A small upright microphone board must be pushed forward against its stops, so that its foam seals stay squeezed. Design the part that pushes it, with at least 5 N.

Take the underside of the metal plate above as z 0 and the base's centre as y 0, with y to the rear.

- The plate ends at y −16.2 and has two holes for 1.2 mm rivets at x ±2.5, y −10.6.
- The microphone board's back lies at y −18.6 when seated. It covers z −5.3 to +2.7.
- The board is slid up from below after your part is in place, and must not catch on it.
- Solder joints stand on the board's back from x 5.4 outward, at the height where you will press.
- The main board's front edge is at y −15.7, its top at z −3.4.

The push is static, indoors, for the product's life. 150,000 a year.

A steady push in a few millimetres of height suits a leaf spring. It is blanked from 0.2 mm hard 301 stainless strip and bent across the rolling direction.

The flat foot is riveted under the plate and runs forward to y −16.85. Two 60° bends then form a knee that, unloaded, reaches 0.4 mm past the board's back. The foot's 6.25 mm beyond the rivets does most of the bending. I estimate a push of about 9 N, to be tested. It acts 2.6 mm below the foot. At the rivet holes, where 6.4 mm of width is left, that gives 9 × 2.6 / (6.4 × 0.2² / 6) = 550 MPa, which hard 301 bears.

Below the knee, the last leg slopes back until its tip is about 0.2 mm behind the board's back. The board coming from below therefore meets a ramp, not an edge. The inside bend radius is 1.2 mm, six times the thickness. The width is 9 mm, which stops 0.9 mm short of the solder joints.

CAD program (CadQuery, mm):

```python
"""Board spring."""

import math
import cadquery as cq

BOARD_T = 0.8
MIC_SEAT_Y, GASKET, GASKET_SQUEEZE = -20.4, (4, 1.4, 1.5), 0.5
MIC_BOARD_Y = MIC_SEAT_Y + GASKET[2] - GASKET_SQUEEZE + BOARD_T  # its back
SPRING_T, SPRING_W, SPRING_R, SPRING_BENDS, SPRING_LEGS, SPRING_PRESS = 0.2, 9, 1.2, (60, 60), (1.5, 0.8), 0.4
SPRING_RIVETS, RIVET_D = [(-2.5, -10.6), (2.5, -10.6)], 1.2


def polar(centre, radius, degrees):
    angle = math.radians(degrees)
    return centre[0] + radius * math.cos(angle), centre[1] + radius * math.sin(angle)


def spring_foot():
    """Where the board spring's foot ends, so that its knee reaches into the microphone board."""
    turn, mid = math.radians(SPRING_BENDS[0]), SPRING_R + SPRING_T / 2
    return MIC_BOARD_Y - SPRING_PRESS + SPRING_T / 2 + mid + SPRING_LEGS[0] * math.cos(turn)


SPRING_HEEL = SPRING_RIVETS[0][1] + 1.8


def make_board_spring():
    foot, inner, outer = spring_foot(), SPRING_R, SPRING_R + SPRING_T
    # the directions from the bends' centres to the two legs
    first = 90 + SPRING_BENDS[0]
    second = first + SPRING_BENDS[1]
    bend = (foot, -outer)
    knee = polar(bend, SPRING_LEGS[0], first + 90)
    tip = polar(knee, SPRING_LEGS[1], second + 90)

    spring = (
        cq.Workplane("YZ")
        .moveTo(SPRING_HEEL, 0)
        .lineTo(foot, 0)
        .tangentArcPoint(polar(bend, outer, first), relative=False)
        .lineTo(*polar(knee, outer, first))
        .tangentArcPoint(polar(knee, outer, second), relative=False)
        .lineTo(*polar(tip, outer, second))
        .lineTo(*polar(tip, inner, second))
        .lineTo(*polar(knee, inner, second))
        .tangentArcPoint(polar(knee, inner, first), relative=False)
        .lineTo(*polar(bend, inner, first))
        .tangentArcPoint((foot, -SPRING_T), relative=False)
        .lineTo(SPRING_HEEL, -SPRING_T)
        .close()
        .extrude(SPRING_W / 2, both=True)
    )
    holes = cq.Workplane("XY").pushPoints(SPRING_RIVETS).circle((RIVET_D + 0.1) / 2).extrude(-SPRING_T)
    return spring.cut(holes)


result = make_board_spring()
```
